Takes the drive for a robot's tool flange from a belt to a pair of bevel gears, inside the wrist. Positions are along the shaft from the point where the gears' axes cross (mm).
- Bevel gear: 6 mm bore, from 6.4 to 16, with a 2 mm cross hole at 12.8 for a spring pin.
- Ball bearings with 8 mm bores at 16 to 21 and 33 to 38, and a loose spacer between them. Their inner rings turn with the shaft.
- The bearings' holder has a lip with a 14 mm hole at 38 to 40.
- Toothed pulley: 8.02 mm bore, from 43.3 to 53.1, with a 2 × 2 × 8 key, and an M3 set screw at 48.2 that presses on the key.
- Peak torque 1.1 N m, in both directions; up to 4,100 rpm.
- The whole stack must stay in place endways.
- 1,000 a year.

Torque reverses at every weave of the torch, so nothing may work loose. The gear is pressed on a 6.02 mm peg and pinned through a 2 mm cross hole; the pulley is keyed, and its set screw, with thread lock, holds it endways. Retaining compound holds the key in the shaft.

The shaft is turned from C45 and its journals are ground to 8.006 mm, so that the inner rings sit tight. A collar 10 mm across, from 38 to 43.2 mm, does two jobs. Bearings, spacer and gear are stacked against its inner side, and the pulley comes up to its outer side. It passes through the 14 mm lip with 2 mm to spare all round.

The keyway is open at the shaft's end, so the key and then the pulley can be slid on last.

The weakest section is the pinned peg. With the hole taken off, about 30 mm³ of torsional modulus is left: 1,100 / 30 ≈ 37 MPa. The teeth also bend the peg. Their middle lies 7.2 mm from the shaft's axis and 8.8 mm ahead of the peg's root, so they push with 1,100 / 7.2 ≈ 153 N, and the root gets 153 × 8.8 / 21.4 ≈ 63 MPa. The pinned section gets more: it lies 5.6 mm behind the teeth's middle, and the hole leaves it only 9.3 mm³ against bending. That makes 153 × 5.6 / 9.3 ≈ 92 MPa if the gear's hub carries none of it, and √(92² + 3 × 37²) ≈ 112 MPa with the torsion. Doubled for the hole's edge, it is 224 MPa at peak torque. That is still under the 250 MPa or so that C45 bears in reversed bending, so the shaft needs no hardened steel.

CAD program (CadQuery, mm):

```python
"""A6 cross shaft."""

import cadquery as cq

PRESS = 0.02  # a pressed shaft is so much over its hole
SNUG = 0.006  # and a bearing's journal so much over its ring

WRIST_SHAFT, WRIST_SHAFT_L = 8, 13
PULLEY_KEY = (2, 2, 8, 1.2)  # width, height, length, depth in the shaft
KEY_FLOOR = WRIST_SHAFT / 2 - PULLEY_KEY[3]


def pulley_keyway(end):
    """It is open at the shaft's end."""
    wide, high, long, deep = PULLEY_KEY
    return cq.Workplane("YZ", origin=(KEY_FLOOR, 0, end)).slot2D(2 * long, wide, 90).extrude(high)


MITRE_BORE = 6
MITRE_BACK = 16
CROSS_PIN, CROSS_PIN_Z = 2, 12.8
BELT_Y = 48.2
LEDGE_Y = 39
JOURNAL = (WRIST_SHAFT + SNUG) / 2
SLEEVE_LIP = 38
SHAFT_END = LEDGE_Y + WRIST_SHAFT_L
MITRE_PEG = [(MITRE_BORE / 2 - 0.3, 6.5), ((MITRE_BORE + PRESS) / 2, 7.2), ((MITRE_BORE + PRESS) / 2, MITRE_BACK)]
SHAFT_TIP = [(JOURNAL, SHAFT_END - 0.5), (JOURNAL - 0.4, SHAFT_END)]
CROSS_SHAFT = [
    *MITRE_PEG,
    (JOURNAL - 0.3, MITRE_BACK),
    (JOURNAL, MITRE_BACK + 0.5),
    (JOURNAL, SLEEVE_LIP),
    (5, SLEEVE_LIP),
    (5, BELT_Y - 5),
    (JOURNAL, BELT_Y - 5),
    *SHAFT_TIP,
]

cross_pin_hole = (
    cq.Workplane("XZ", origin=(0, 0, CROSS_PIN_Z))
    .circle(CROSS_PIN / 2)
    .extrude(MITRE_BORE / 2 + 0.1, both=True)
)

result = (
    cq.Workplane("XZ")
    .polyline([(0, CROSS_SHAFT[0][1]), *CROSS_SHAFT, (0, CROSS_SHAFT[-1][1])])
    .close()
    .revolve(360, (0, 0, 0), (0, 1, 0))
    .cut(pulley_keyway(SHAFT_END))
    .cut(cross_pin_hole)
)
```
